A round cover on a robot's wrist has an opening in its middle, where a reducer's input shaft ends. We need the piece that closes it and carries the shaft's end.

- The cover's outer face is the datum: 104 mm across, with a 60 mm bore 11 deep and 16 M4 threads, 6.5 deep, on an 80 circle.
- The shaft ends level with that face in a 12 x 28 x 8 ball bearing, which lies from the face inward. Its outer ring must be able to slide.
- Shaft speed is about 2,100 rpm, and the bearing is lightly loaded.
- The room behind is full of soft grease. It needs an outlet here, shut by an M10 x 1 taper plug.
- Indoor use; 1,000 a year.

Everything here is round about one axis, so it is turned from 6061 aluminium, drilled, and painted with its seat and joint masked.

An 8 mm spigot fits the cover's 60 bore and centres the bearing seat, which is bored 28.01 so that the outer ring slides. The seat ends in a shoulder with a 24 mm relief, 2 mm deep, which keeps the shaft's end off the wall. 5 mm of metal closes the middle.

The flange is 98 across, inside the cover's 104 face, and 7 thick. That lets the M4 heads sink 4 mm and leaves 3 under them.

The grease outlet needs a full M10 thread beside the bearing. It sits 22 mm from the axis, midway between the 28 seat and the 60 spigot, so 3 mm of metal stays on either side of the thread.

The model, in build123d:

```python
"""Bend cap. The cover's outer face lies at z = 104, and +z points outward along the shaft."""

import math
from collections import namedtuple
from build123d import *

LEAD_IN = 0.5
RAMP_L, RAMP_RISE = 3, 1.1  # 20 degree lead-in of a bore that an O-ring enters, ISO 3601-2
DRILL_POINT = 0.18  # of the diameter: a carbide drill of 140 degrees
SLIP = 0.04  # off the diameter of a pilot or a sliding shaft
SEAT = 0.01  # interference of a bearing ring that is pressed (k5, M6), and play of one that slides (g6, H7)
PITCH = {3: 0.5, 4: 0.7, 5: 0.8, 6: 1, 8: 1.25, 10: 1.5, 12: 1.75, 16: 2, 20: 2.5}
CLEARANCE = {3: 3.4, 4: 4.5, 5: 5.5, 6: 6.6, 8: 9, 10: 11, 12: 13.5, 16: 17.5, 20: 22}
COUNTERBORE = {4: 8, 5: 10, 6: 11, 8: 14.5, 10: 17.5, 12: 20, 16: 26}
SIDES = {"+X": (1, 0, 0), "-X": (-1, 0, 0), "+Y": (0, 1, 0), "-Y": (0, -1, 0), "+Z": (0, 0, 1), "-Z": (0, 0, -1)}
Holes = namedtuple("Holes", "name out spots d depth thread pitch thread_depth screw sink reamed", defaults=(0, 0, 0, 0, 0, False))
Pocket = namedtuple("Pocket", "name side mouth floor centre d corners cored fit ramp", defaults=(None, 0, False, False))
Track = namedtuple("Track", "name side mouth floor centre r width start end")  # a round-ended groove along an arc
Turned = namedtuple("Turned", "outside inside grooves reliefs", defaults=((), (), ()))  # (d, z) points; grooves outside and reliefs inside: (root d, z from, z to)


def polar(r, angle, centre=(0, 0)):
    return centre[0] + r * math.cos(math.radians(angle)), centre[1] + r * math.sin(math.radians(angle))


def ring(pcd, count, first=0, centre=(0, 0)):
    return [polar(pcd / 2, first + 360 * k / count, centre) for k in range(count)]


def oblong(u0, u1, v0, v1, r=0):
    return [(u0, v0, r), (u1, v0, r), (u1, v1, r), (u0, v1, r)]


def point(side, level, spot=(0, 0)):
    """A spot on a face: (y, z) on an X face, (x, z) on a Y face, (x, y) on a Z face."""
    u, v = spot[:2]
    return {"X": (level, u, v), "Y": (u, level, v), "Z": (u, v, level)}[side[1]]


def facing(side, level=0, spot=(0, 0)):
    return Plane(point(side, level, spot), x_dir=(0, 1, 0) if side[1] == "X" else (1, 0, 0), z_dir=SIDES[side])


def along(side, level=0, spot=(0, 0), spin=0):
    """Where a round piece lies whose z points to that side."""
    return facing(side, level, spot).location * Rot(0, 0, spin)


def drilled(name, side, level, spots, d, depth, reamed=False):
    return Holes(name, SIDES[side], [point(side, level, s) for s in spots], d, depth, reamed=reamed)


def passing(name, side, level, spots, screw, depth, sink=0):
    return drilled(name, side, level, spots, CLEARANCE[screw], depth)._replace(screw=screw, sink=sink)


def tapped(name, side, level, spots, thread, depth, pitch=None):
    pitch = pitch or PITCH[thread]
    return drilled(name, side, level, spots, round(thread - pitch + 0.01, 1), depth + 3 * pitch)._replace(thread=thread, pitch=pitch, thread_depth=depth)


def grease_port(side, level, spots, depth):
    """For a DIN 906 M10 x 1 plug."""
    return tapped("grease ports", side, level, spots, 10, 11, 1)._replace(depth=depth)


def steps(start, *lands):
    """Lands (diameter, end) one after the other, as (d, z) points."""
    ends = [start, *(end for _, end in lands)]
    return [(d, z) for k, (d, _) in enumerate(lands) for z in ends[k:k + 2]]


CAP_SPOTS = ring(80, 16)
BEND_CAP = Turned(steps(96, (60 - SLIP, 104), (98, 111)), steps(96, (28 + SEAT, 104), (24, 106)))
BEND_CAP_HOLES = passing("screws", "+Z", 111, CAP_SPOTS, 4, 7, 4)
BEND_CAP_PORT = grease_port("+Z", 111, [(0, -22)], 17)  # outlet of the grease room behind the cap


def rounded_corners(corners):
    """For each corner of an outline: where its radius begins, its middle and its end."""
    for before, corner, after in zip([corners[-1], *corners], corners, [*corners[1:], corners[0]]):
        tip, r = Vector(*corner[:2]), corner[2] if len(corner) > 2 else 0
        back, on = (Vector(*before[:2]) - tip).normalized(), (Vector(*after[:2]) - tip).normalized()
        half = math.radians(back.get_angle(on)) / 2
        yield (tip + back * r / math.tan(half), tip + (back + on).normalized() * r * (1 / math.sin(half) - 1), tip + on * r / math.tan(half)) if r else (tip, None, tip)


def outline(corners):
    """A face from corners (u, v) or (u, v, radius)."""
    turns, edges = list(rounded_corners(corners)), []
    for (start, middle, end), (following, _, _) in zip(turns, turns[1:] + turns[:1]):
        if middle is not None:
            edges.append(Edge.make_three_point_arc(start, middle, end))
        if (following - end).length > 1e-5:
            edges.append(Edge.make_line(end, following))
    return Face(Wire(edges))


def plan(side, level, corners):
    """An outline laid on a face."""
    plane = facing(side, level)
    return plane * outline([(*tuple(plane.to_local_coords(Vector(point(side, level, c))))[:2], *c[2:]) for c in corners])


def prism(side, start, end, corners):
    return Solid.extrude(plan(side, start, corners), point(side, end - start))


def spun(corners, place=Location()):
    """A solid of revolution from corners (r, z)."""
    return place * Solid.revolve(Plane.XZ * outline(corners), 360, Axis.Z)


def cutters(cut):
    """What a hole pattern, a pocket or a track takes away."""
    if isinstance(cut, Track):
        def at(radius, angle, beyond=0):
            return point(cut.side, cut.floor, polar(beyond * cut.width / 2, angle + 90, polar(radius, angle, cut.centre)))

        walls = (cut.r - cut.width / 2, cut.r + cut.width / 2)
        sides = [Edge.make_three_point_arc(*(at(radius, angle) for angle in (cut.start, (cut.start + cut.end) / 2, cut.end))) for radius in walls]
        ends = [Edge.make_three_point_arc(at(walls[0], angle), at(cut.r, angle, beyond), at(walls[1], angle)) for angle, beyond in ((cut.start, -1), (cut.end, 1))]
        return [Solid.extrude(Face(Wire(sides + ends)), point(cut.side, cut.mouth - cut.floor))]
    if isinstance(cut, Pocket):
        if cut.corners:
            return [prism(cut.side, cut.mouth, cut.floor, cut.corners)]
        r, depth = cut.d / 2, abs(cut.mouth - cut.floor)
        length, rise = (RAMP_L, RAMP_RISE) if cut.ramp else (LEAD_IN, LEAD_IN)
        mouth = [(r, depth - length), (r + rise, depth)] if cut.fit else [(r, depth)]
        return [spun([(0, 0), (r, 0), *mouth, (0, depth)], along(cut.side, cut.floor, cut.centre))]
    wide, deep = (COUNTERBORE[cut.screw], cut.sink) if cut.sink else (cut.thread, cut.thread_depth)
    mouth = [(cut.d / 2, -deep), (wide / 2, -deep), (wide / 2, 6)] if wide else [(cut.d / 2, 6)]
    hole = spun([(0, -cut.depth - DRILL_POINT * cut.d), (cut.d / 2, -cut.depth), *mouth, (0, 6)])
    return [Plane(spot, z_dir=cut.out).location * hole for spot in cut.spots]


def machine(*cuts):
    """Takes faces, seats and holes out of the part that is being built."""
    for cut in cuts:
        add(cutters(cut), mode=Mode.SUBTRACT)


def half_section(shape):
    """(r, z) corners of a turned piece, with a lead-in on every square outside corner."""
    inside = shape.inside or [(0, shape.outside[0][1]), (0, shape.outside[-1][1])]
    if inside[-1][1] < shape.outside[-1][1]:
        inside = [*inside, (0, inside[-1][1]), (0, shape.outside[-1][1])]
    corners = [Vector(d / 2, z) for d, z in [*shape.outside, *inside[::-1]]]
    points = []
    for before, corner, after in zip([corners[-1], *corners], corners, [*corners[1:], corners[0]]):
        come, go = corner - before, after - corner
        if corner.X > 4.5 and come.cross(go).Z > 0 and abs(come.dot(go)) < 1e-6 and min(come.length, go.length) > 2.5 * LEAD_IN:
            points += [corner - come.normalized() * LEAD_IN, corner + go.normalized() * LEAD_IN]
        else:
            points.append(corner)
    return [(round(p.X, 4), round(p.Y, 4)) for p in points]


def turn(shape):
    """Revolves a turned piece's section and sinks its grooves."""
    revolve(Plane.XZ * outline(half_section(shape)), Axis.Z)
    for root, start, end in shape.grooves:
        revolve(Plane.XZ * outline(oblong(root / 2, root / 2 + 4, start, end)), Axis.Z, mode=Mode.SUBTRACT)
    for root, start, end in shape.reliefs:
        revolve(Plane.XZ * outline(oblong(0, root / 2, start, end)), Axis.Z, mode=Mode.SUBTRACT)


def turned_piece(shape, *cuts):
    with BuildPart() as piece:
        turn(shape)
        machine(*cuts)
    return piece.part


result = turned_piece(BEND_CAP, BEND_CAP_HOLES, BEND_CAP_PORT)
```
